- Job: stop a small robot's axle from sliding through its left bearing, and turn with it.
- Axle: 3 mm square carbon rod that must not be notched or crushed.
- Datum: outer face of the bearing sleeve's flange, z = 0, z outboard. The flange is 8 mm across, 1 mm thick and turns with the axle. Behind it stands the bearing's fixed flange, 12.2 mm across.
- Two 0.9 mm leads lie side by side on one flat of the axle. They come out of the sleeve and must leave sideways before the next part.
- That next part, a soft ring on the axle, begins at z = 8.2 mm.
- Load: 3 N along the axle, when the robot is stood on end.
- Indoors, dry. It must come off for service.
- Five a year.

The collar has to grip a brittle square rod and let two wires out within 8.2 mm. I print it in PA12 powder, which forms the square bore and wire way in one go; five a year pay for no tool.

It is 8 mm long. The first millimetre is a round nose, 8 mm across like the sleeve's flange, which puts the larger body 2 mm from the fixed bearing flange. The body is 11 mm square with rounded corners.

The bore is 3.25 mm square, with a lead-in at both ends. Beside it runs a way 2.3 mm wide for the two leads. Over the last 5 mm that way opens through the side, so the leads turn out there.

An M3 set screw with a nylon tip holds the collar without biting the carbon. It runs in a 3 mm heat-set insert, since nylon threads would wear with repeated tightening. Its hole is a quarter turn from the wire way.

The model, in CadQuery:

```python
"""Collar."""

import cadquery as cq

M3 = 3
M3_CLEAR = 3.2
INSERT_DS, INSERT_L = {M3: 4}, 3  # heat-set inserts
AXLE = 3
PRINTED_BORE = 3.25
WAY_W, WAY_DEPTH, WAY_CORNER = 2.3, 1.25, 0.55
LEAD_IN = 0.3
SLEEVE_FLANGE_D = 8
COLLAR, COLLAR_L, COLLAR_CORNER, COLLAR_NOSE_L = 11, 7, 2.5, 1
COLLAR_SCREW_Z, COLLAR_NOTCH_L = COLLAR_NOSE_L + COLLAR_L / 2, 5  # the leads leave by the notch


def keyed_bore(length):
    """The square for the axle, with the way for two leads toward +y."""
    way = (
        cq.Workplane("XY")
        .box(WAY_W, AXLE / 2 + WAY_DEPTH, length, centered=(True, False, False))
        .edges("|Z")
        .fillet(WAY_CORNER)
    )
    return cq.Workplane("XY").rect(PRINTED_BORE, PRINTED_BORE).extrude(length).union(way)


def keyed_hole(length):
    """The keyed bore from z = 0, with a lead-in at both ends."""
    lead_in = (
        cq.Workplane("XY")
        .rect(PRINTED_BORE + 2 * LEAD_IN, PRINTED_BORE + 2 * LEAD_IN)
        .extrude(LEAD_IN, taper=45)
    )
    top = lead_in.rotate((0, 0, 0), (1, 0, 0), 180).translate((0, 0, length))
    return keyed_bore(length).union(lead_in).union(top)


def side_hole(z, d, length, start=0.0):
    """A hole outward along +x, for a set screw."""
    return cq.Workplane("YZ", origin=(start, 0, z)).circle(d / 2).extrude(length)


def insert_hole(z, surface):
    """The seat of a heat-set insert in a face at x = surface, and the way on to the axis."""
    seat = side_hole(z, INSERT_DS[M3], INSERT_L + 0.1, surface - INSERT_L)
    return seat.union(side_hole(z, M3_CLEAR, surface))


length = COLLAR_NOSE_L + COLLAR_L
nose = cq.Workplane("XY").circle(SLEEVE_FLANGE_D / 2).extrude(COLLAR_NOSE_L)
notch = (
    cq.Workplane("XY")
    .box(WAY_W, COLLAR, COLLAR_NOTCH_L, centered=(True, False, False))
    .translate((0, 0, length - COLLAR_NOTCH_L))
)
collar = (
    cq.Workplane("XY", origin=(0, 0, COLLAR_NOSE_L))
    .rect(COLLAR, COLLAR)
    .extrude(COLLAR_L)
    .edges("|Z")
    .fillet(COLLAR_CORNER)
    .union(nose)
    .cut(keyed_hole(length))
    .cut(notch)
    .cut(insert_hole(COLLAR_SCREW_Z, COLLAR / 2))
)

result = collar
```
